The rotor of a 3000 rpm servomotor gives 2.1 N m at peak through a plain end, 11 mm in diameter and reaching 22 mm out from the motor's face, that a clamping coupling grips. Measured back from that face, it runs in a bearing 12 x 32 x 10 mm between 7.5 and 17.5 mm, which locates it both ways, and a floating one 12 x 28 x 8 mm between 92 and 100 mm; a 12 mm lip seal, greased but in reach of dust, rubs from 2.5 mm in front of the face to 4.5 mm behind it. Ten arc magnets, 35 mm long with an inner diameter of 30.1 mm, lie from 31.5 to 66.5 mm and need a path for their flux behind them, and a resolver rotor of 9.52 mm bore, 16 mm long, starts at 103.5 mm and is held by a thin M8 nut; 400 shafts are needed a year.

The magnets need a solid steel core, and a core in one piece with the shaft has no joint to slip or run out. All of it is turned from 42CrMo4, and its seats are ground.

The core is 30 mm across, which leaves a line of glue under the magnets. A lip of 31.5 mm at its rear end sets them lengthwise. Beside the core the shaft is 16 mm, with 2 mm root radii.

Both bearing journals are 12.01 mm, for a light press. The front bearing is held between the 16 mm shoulder and a circlip in a groove 1.1 mm wide. The same journal runs on under the seal, where it is hardened against dust, and then tapers to the 11 mm end. Torsion there is only 8 MPa.

At the rear a 9.51 mm seat takes the resolver against a shoulder. It is 13.5 mm long, shorter than the resolver's rotor, so the nut tightens on the rotor before it reaches the end of the M8 thread.

The part in build123d (millimetres):

```python
"""Motor shaft."""

import math
from collections import namedtuple
from build123d import *

class Round(float):
    """A corner's radius in a section, where a plain number is a chamfer."""


Bearing = namedtuple("Bearing", "bore od width ball balls")
Circlip = namedtuple("Circlip", "groove slot t lug back hole gap")
LEAD = 0.5
LIGHT_PRESS = 0.01  # onto a bearing's journal
FRONT_BEARING = Bearing(12, 32, 10, 5.6, 7)  # 6201
MOTOR_CLIP = Circlip(11.5, 1.1, 1, 3.3, 1.8, 1.7, 3.3)  # DIN 471 12 x 1
JOINT_AT = -24.5
NECK_END = -35.5
SHAFT_END_D, SHAFT_END_L = 11, 22
ADAPTER_T = 15
ADAPTER_RECESS = 1.5
MOTOR_AT = JOINT_AT + NECK_END + ADAPTER_RECESS - ADAPTER_T
MOTOR_PILOT_L = 2.5
MOTOR_FLANGE_T = 8
CASE_AT, CASE_L = MOTOR_AT - MOTOR_FLANGE_T, 120
STATOR_SEAT = -58.5
FRONT_SHOULDER = -7.5
FRONT_BEARING_Z = FRONT_SHOULDER - FRONT_BEARING.width
LAND_END = MOTOR_PILOT_L + LEAD
REAR_AT = CASE_AT - CASE_L
REAR_L = 36
RESOLVER_BORE = 9.52
RESOLVER_SEAT = 24.5
SHEET_T = 0.5
SHEETS = 70
STACK_L, STACK_AT = SHEETS * SHEET_T, CASE_AT + STATOR_SEAT
CORE_D = 30
CORE_Z = STACK_AT - MOTOR_AT
SHAFT_D, CORE_LIP_D, CORE_LIP_L = 16, 31.5, 1.5
REAR_SHOULDER, RESOLVER_Z = REAR_AT + REAR_L - MOTOR_AT, REAR_AT + RESOLVER_SEAT - MOTOR_AT
TAIL_D, TAIL_FROM, TAIL_END = 8, RESOLVER_Z - 13.5, RESOLVER_Z - 22  # M8
MOTOR_JOURNAL = FRONT_BEARING.bore + LIGHT_PRESS
RESOLVER_JOURNAL = RESOLVER_BORE - 0.01
MOTOR_SHAFT = [  # z = 0: motor face
    (0, TAIL_END), (TAIL_D, TAIL_END, 0.9), (TAIL_D, TAIL_FROM), (RESOLVER_JOURNAL, TAIL_FROM, 0.3), (RESOLVER_JOURNAL, RESOLVER_Z),
    (MOTOR_JOURNAL, RESOLVER_Z, 0.3), (MOTOR_JOURNAL, REAR_SHOULDER), (SHAFT_D, REAR_SHOULDER, 0.3),
    (SHAFT_D, CORE_Z - CORE_LIP_L, Round(2)), (CORE_LIP_D, CORE_Z - CORE_LIP_L, 0.3), (CORE_LIP_D, CORE_Z), (CORE_D, CORE_Z),
    (CORE_D, CORE_Z + STACK_L, LEAD), (SHAFT_D, CORE_Z + STACK_L, Round(2)), (SHAFT_D, FRONT_BEARING_Z, 0.3), (MOTOR_JOURNAL, FRONT_BEARING_Z),
    (MOTOR_JOURNAL, LAND_END - 1), (SHAFT_END_D, LAND_END), (SHAFT_END_D, SHAFT_END_L, LEAD), (0, SHAFT_END_L)]
SHAFT_GROOVE = (MOTOR_CLIP.groove, FRONT_SHOULDER, MOTOR_CLIP.slot)
TAIL_RELIEF = (6.3, TAIL_FROM - 2.15, 2.15)


def traced(corners):
    """A closed section of (diameter, z[, chamfer or Round]) as points (radius, z, signed radius of the arc that ends there)."""
    points = []
    for before, (d, z, *broken), after in zip(corners[-1:] + corners[:-1], corners, corners[1:] + corners[:1]):
        if not broken:
            points.append((d / 2, z, 0))
            continue
        here, size = Vector(d / 2, z), broken[0]
        back, on = ((Vector(p[0] / 2, p[1]) - here).normalized() for p in (before, after))
        rounded = isinstance(size, Round)
        leg = size / math.tan(math.radians(back.get_angle(on)) / 2) if rounded else size
        start, end = here + back * leg, here + on * leg
        points += [(start.X, start.Y, 0), (end.X, end.Y, math.copysign(size, back.cross(on).Z) if rounded else 0)]
    return points


def section(corners):
    """The half section of a turned piece, on the XZ plane."""
    points = traced(corners)
    with BuildSketch(Plane.XZ) as half:
        with BuildLine():
            for start, end in zip(points[-1:] + points[:-1], points):
                if end[2]:
                    RadiusArc(start[:2], end[:2], end[2])
                else:
                    Line(start[:2], end[:2])
        make_face()
    return half.sketch


def groove(size, surface):
    """The half section of a groove (diameter, start, width) in a round face of that diameter."""
    d, z, width = size
    past = surface + math.copysign(0.2, surface - d)
    return section([(d, z), (past, z), (past, z + width), (d, z + width)])


with BuildPart() as shaft:
    revolve(section(MOTOR_SHAFT), Axis.Z)
    revolve(groove(SHAFT_GROOVE, FRONT_BEARING.bore), Axis.Z, mode=Mode.SUBTRACT)
    revolve(groove(TAIL_RELIEF, TAIL_D), Axis.Z, mode=Mode.SUBTRACT)

result = shaft.part
```
